- Guides a sliding battery pack inside a drone and keeps it off the wiring under and beside it.
- Datum: middle plane x = 0; nose of the inserted pack y = 0, tail toward +y; supporting rails z = 0; mm.
- Pack: 32.4 wide below and 32.6 at the top, 16 high, underside at z = 1, lower edges chamfered 2, upper edges square. It weighs 55 g and enters from the tail at y = 86. It must not go in upside down.
- Below: rails at x = ±15.6; four pegs, 1.6 across and 0.9 high, at (±12.2, 5.5) and (±12.2, 30.5).
- Above: a flat deck at z = 17.25, whose two legs stand 35.4 apart near the tail.
- At the tail: the trough ends in an opening of the drone's shell, 35.5 wide at its top edge at z = 17.25, with upper corners rounded to 1.2. It must not stand out of the shell.
- A fixed plug, 12 wide, centred at x = -6, hangs down to z = 10.8 just ahead of the nose; the pack must meet it centred.
- The pack's nose has moulding remnants 0.5 proud at x = 0.7 to 2.7, above z = 15.
- Hard landing: 15 g. Yearly need: 60,000.

The pack needs a smooth way in and a firm stop, and the wiring needs a wall. One open trough in moulded ABS does both. Walls and floor are about 1 mm, and so is the end wall that stops the pack. At 15 g the 55 g pack pushes on it with only 8 N.

The way is 32.9 mm wide at the floor's edge, 0.25 mm clear on each side, and widens upward as the pack does. Over the last stretch that edge narrows to 32.6 mm, which centres the pack on the plug. The lower corners are filled to a 1.9 mm chamfer. The pack's chamfered edges fit over them, but its square upper edges don't, so an upturned pack stops at the mouth.

Left solid, these corners would be about 2.3 mm thick beside 1 mm walls, so they would cool last, sink and pull the walls out of true. They are therefore cored from below with pockets about 1.5 mm wide and deep, which leave 1 mm under the chamfer; 1 mm webs every 10 mm between the pockets stand on the rails. The foot of the end wall is filled in the same way and would be just as thick, so the foremost pocket runs on under it from side to side. The last pockets end about 1 mm short of the tail, which stays closed.

The end wall is notched from the top for the plug, and a shallower notch beside it clears the remnants on the pack's nose. Four holes in the floor drop over the pegs, and the deck closes the trough, so it needs no screws.

CAD program (FreeCAD, mm):

```python
"""Pack holder. A trough that keeps the sliding pack apart from the leads under and beside it. Its front wall stops the pack.

The origin is the drone's: here the nose of the inserted pack is at y = -16.5, and the tops of the rails are at z = 13."""

import math
import FreeCAD as App
import Part
from FreeCAD import Vector

DRAFT = math.tan(math.radians(0.7))
SHUT = math.tan(math.radians(3.5))  # lean of a notch's edges, along which the halves of the mould shut on each other
SEAM = 0.1  # gap between shells that show a joint line
FIT = 0.1  # gap on each side of what lies in a moulded pocket
SKIRT_Z = 13
CHAMFER_Z = 46.3
CROWN_Z = 52
SKIRT_PLAN = [(21.2, -2, 0), (21.2, 68.4, 3), (0, 70.9, 70)]
FLANK_PLAN = [(20.2, -2, 0), (20.2, 66.6, 3.5), (0, 69.1, 70)]
SPINE_PLAN = [(14.5, -2, 0), (14.5, 61.6, 7), (0, 63.4, 50)]
TAIL_R = 1.2  # corners of the pack's opening in the tail
PEG_X = 12.2
PEG_Y = (-11, 14)
PEG_D = 1.6
HOLDER_WALL, PACK_GAP, PACK_LEAN = 1, 0.25, 0.01
CORE_END, WEB, WEB_Y = 67.7, 1, range(-9, 62, 10)  # pockets under the filled corners: their end, a wall short of the tail; thickness and places of the webs between them
PACK_HALF, PACK_Y, PACK_Z, PACK_H, PACK_WALL = 16.2, (-16.5, 78), SKIRT_Z + HOLDER_WALL, 16, 1.1
PACK_KEY = 2  # chamfer of its lower edges; the holder's corners are filled to suit, so it goes in one way up only
PACK_GATE = (1.7, 2)  # x and width of the gates of tray and lid, on the pack's nose between its ports
PACK_BOARD = (29.6, 13.2, 1)
PACK_BOARD_Z = 22.8
SOCKET = (12, 7, 4.6)
SOCKET_X = -6
PLUG_T = 4
PLUG_GAP = 0.2
DECK_Z = PACK_Z + PACK_H + PACK_GAP
DECK_Y = (-25.5, 64.5)


def outline(corners, z=0.0, inset=0.0):
    """A closed outline at height z through anticlockwise corners (x, y, radius), drawn in by inset."""
    points, ends = [Vector(x, y, z) for x, y, _ in corners], []
    for k, (_, _, radius) in enumerate(corners):
        before = (points[k] - points[k - 1]).normalize()
        after = (points[(k + 1) % len(points)] - points[k]).normalize()
        turn = math.atan2(before.cross(after).z, before.dot(after))
        inward = Vector(0, 0, 1).cross(before + after).normalize()
        corner = points[k] + inward * (inset / math.cos(turn / 2))
        radius = radius and max(radius - inset * math.copysign(1, turn), 0.2)
        reach, bulge = radius * math.tan(abs(turn) / 2), math.copysign(radius / math.cos(turn / 2) - radius, turn)
        ends.append((corner - before * reach, corner + inward * bulge, corner + after * reach, radius))
    edges = []
    for k, (start, middle, end, radius) in enumerate(ends):
        if radius:
            edges.append(Part.Arc(start, middle, end).toShape())
        edges.append(Part.LineSegment(end, ends[(k + 1) % len(ends)][0]).toShape())
    return Part.Wire(edges)


def symmetric(half):
    return half + [(-x, y, r) for x, y, r in reversed(half) if x]


def oblong(x0, x1, y0, y1, radius=0.0):
    return [(x0, y0, radius), (x1, y0, radius), (x1, y1, radius), (x0, y1, radius)]


def stack(*levels):
    """A solid ruled through levels (corners, z, inset)."""
    return Part.makeLoft([outline(*level) for level in levels], True, True)


def drafted(corners, z0, z1, inset=0.0, draft=DRAFT):
    """A prism that narrows from z0 toward z1."""
    return stack((corners, z0, inset), (corners, z1, inset + abs(z1 - z0) * draft))


def pin(at, z0, z1, d, draft):
    """A round post or hole that has diameter d at z1 and grows toward z0."""
    high = z1 - z0
    return Part.makeCone(d / 2 + high * draft, d / 2, high, Vector(at[0], at[1], z0))


def sides(at):
    return [(at[0], at[1]), (-at[0], at[1])]


PEGS = [at for y in PEG_Y for at in sides((PEG_X, y))]
PACK_TOP = PACK_Z + PACK_H
HOLDER_HALF = PACK_HALF + PACK_GAP + HOLDER_WALL + PACK_LEAN * (DECK_Z - PACK_Z)
CONTACT_Z = PACK_BOARD_Z + PACK_BOARD[2] + SOCKET[2] / 2
PLUG_Y = PACK_Y[0] - PLUG_GAP


def spine(depth=0.0):
    """The drone's body round the pack, drawn in by depth. The trough's rear end is trimmed to its tail."""
    drop = 0.45 * depth
    return stack((symmetric(SKIRT_PLAN), SKIRT_Z - depth, depth), (symmetric(FLANK_PLAN), CHAMFER_Z - drop, depth), (symmetric(SPINE_PLAN), CROWN_Z - drop, depth))


def holder_notches():
    """For the pack's plug, for the vestiges of the pack's gates, for the round corners of the tail's opening, and all that lies beyond the tail."""
    half, ys = SOCKET[0] / 2 + FIT, (PLUG_Y - PLUG_T, PACK_Y[0] + 1)
    plug = drafted(oblong(SOCKET_X - half, SOCKET_X + half, *ys), CONTACT_Z - SOCKET[2] / 2 - 0.3, DECK_Z + 1, 0, -SHUT)
    gates = drafted(oblong(SOCKET_X, sum(PACK_GATE), *ys), PACK_TOP - 2 * PACK_WALL, DECK_Z + 1, 0, -SHUT)
    tail = oblong(-19, 19, DECK_Y[1], 90)
    return [plug, gates, drafted(tail, DECK_Z - TAIL_R, DECK_Z + 1, 0, -SHUT), drafted(tail, SKIRT_Z, DECK_Z + 1, 0, -SHUT).cut(spine(SEAM))]


def holder_room(grow=0.0):
    """The pack's way. It narrows toward the front, where it centres the pack's nose on the plug."""
    half, key = PACK_HALF + PACK_GAP, PACK_KEY - FIT
    plan = symmetric([(PACK_HALF + FIT, PACK_Y[0], 1.5), (PACK_HALF + FIT, PACK_Y[0] + 6, 0), (half, PACK_Y[0] + 14, 0), (half, 85, 0)])
    return stack((plan, PACK_Z - grow, key - 0.41 * grow), (plan, PACK_Z + key - 0.41 * grow, -grow), (plan, DECK_Z + 1, -grow - PACK_LEAN * (DECK_Z + 1 - PACK_Z - PACK_KEY)))


def holder_cores():
    """Pockets from below that leave a wall's thickness under the filled corners and the front wall's foot. The webs between them stand on the rails."""
    inset = HOLDER_WALL + PACK_LEAN * (DECK_Z - SKIRT_Z)
    plan = symmetric([(HOLDER_HALF, PACK_Y[0] - HOLDER_WALL - 0.2, 2.5), (HOLDER_HALF, CORE_END + inset, 0)])
    webs = [drafted(oblong(-HOLDER_HALF, HOLDER_HALF, y - WEB / 2, y + WEB / 2), SKIRT_Z - 1, PACK_Z + PACK_KEY, 0, -DRAFT) for y in WEB_Y]
    return drafted(plan, SKIRT_Z, PACK_Z + HOLDER_WALL, inset).cut([holder_room(HOLDER_WALL), *webs])


holder = drafted(oblong(-HOLDER_HALF, HOLDER_HALF, PACK_Y[0] - HOLDER_WALL - 0.2, 80, 2.5), DECK_Z, SKIRT_Z, 0, PACK_LEAN)
holder = holder.cut([holder_room(), *holder_notches()])
holder = holder.cut(holder_cores())
holder = holder.cut([pin(at, SKIRT_Z, PACK_Z, PEG_D + FIT, 0.1) for at in PEGS])

result = holder
Part.show(result)
```
